Three objectives turn into place on a carrier, and each position must click and hold without shake, yet yield to a firm twist either way. The datum is on the fixed plate's vertical flat, level with the plate's lower face and 12.75 mm from the working objective's axis. The flat runs 19 mm to one side and 5 mm up, with M2 threads 11.5 and 16 mm along and 3 mm up. In position, a 2 mm steel ball in the carrier stands 2.4 mm below the datum, its centre 12.3 mm from the objective's axis. It travels on a circle of about 32 mm radius. The carrier's own edge is at 12.6 mm. Design the part that catches the ball; 200 a year, with no press tools.

A flat leaf can be both spring and catch. It is cut by laser from 0.5 mm stainless spring strip, so it needs no press tool and no bends, and it is screwed to the flat by two M2 screws.

A 1.4 mm eye drops over the ball. The ball is too large to pass through, so in position it still holds the leaf 0.26 mm off its rest, and this preload takes out the shake. Passing towards the screws, the ball still lifts the leaf by 0.31 mm only 5.6 mm from the near screw head: about 3 x 190,000 x 0.5 x 0.31 / (2 x 5.6²) = 1,400 MPa. That needs the hardest-rolled strip; its life is to be tested.

The free end runs 7 mm past the eye. There the ball's circle has curved away far enough for it to slip under the leaf with about 0.2 mm to spare; at 5 mm it would strike the edge.

The part in CadQuery (millimetres):

```python
"""Nose catch."""

import cadquery as cq

NOSE_PLATE_T = 5
BALL_DROP = 2.4
CATCH_T, CATCH_EYE, EAR_L, CATCH_SCREWS, CATCH_SCREW_H = 0.5, 1.4, 19, (11.5, 16), 3

catch = (
    cq.Workplane("XY")
    .polyline([
        (-7, -BALL_DROP - 2),
        (EAR_L, -BALL_DROP - 2),
        (EAR_L, NOSE_PLATE_T),
        (8, NOSE_PLATE_T),
        (8, 0.4),
        (-7, 0.4),
    ])
    .close()
    .extrude(CATCH_T)
    .edges("|Z")
    .fillet(1)
    .faces(">Z")
    .workplane(origin=(0, 0, 0))
    .pushPoints([(0, -BALL_DROP)])
    .hole(CATCH_EYE)
    .faces(">Z")
    .workplane(origin=(0, 0, 0))
    .pushPoints([(y, CATCH_SCREW_H) for y in CATCH_SCREWS])
    .hole(2 * 1.1)
)

result = catch
```
